Each wheel of a toy turns on its own fixed axle, since nothing may cross the toy's open middle. The datum is the face on the plastic chassis that the hub runs against. Behind it lies a blind hole of 3.96 mm, 8.7 mm deep; in front comes the hub, with a 4.2 mm bore 10.9 mm long, which needs 0.4 mm of end play. A cover comes as close as 12.6 mm to the datum, and there is 20 mm of width round the axle beneath it. A leaning child puts up to 129 N on the wheel, 8.25 mm out, and may pull it with 70 N. Indoor use; 400,000 a year.

Bending decides the diameter. At the chassis face, 129 × 8.25 = 1,064 N mm gives 170 MPa in a 4 mm axle. A 3 mm one would see 400 MPa, too much for mild steel.

At this number the axle is headed cold from C10C wire in two blows, tumbled and zinc plated. The shank is 20 mm long: 8.7 mm in the hole and 11.3 mm outside. It bottoms in the hole when pressed in, so the lengths of the pieces set the hub's 0.4 mm of play and the assembler needs no gauge. The tip is knurled to bite into the plastic and chamfered by 0.3 mm to enter it; the hold against a 70 N pull remains to be tested.

The head is 6.5 mm across, wide enough to keep the hub on, and 1.2 mm thick. It ends 12.5 mm from the datum, just clear of the cover.

The part in CadQuery (millimetres):

```python
"""Axle. Heights count from the underside of the head toward the tip; the datum, the chassis face, lies at 11.3."""

import cadquery as cq

LEAD_IN = 0.3
AXLE_D, AXLE_L, AXLE_HEAD_D, AXLE_HEAD_H = 4, 20, 6.5, 1.2

# A fixed stub axle whose knurled end bottoms in the chassis, which leaves the hub its end play under the head.
# Drawn plain: the last 7 mm are knurled, rolled up to 4.15 across, which still passes the hub's 4.2 bore
axle = (
    cq.Workplane("XY")
    .circle(AXLE_HEAD_D / 2)
    .extrude(-AXLE_HEAD_H)
    .edges("%CIRCLE")
    .fillet(LEAD_IN)
    .faces(">Z")
    .workplane()
    .circle(AXLE_D / 2)
    .extrude(AXLE_L)
    .faces(">Z")
    .edges()
    .chamfer(LEAD_IN)
)

result = axle
```
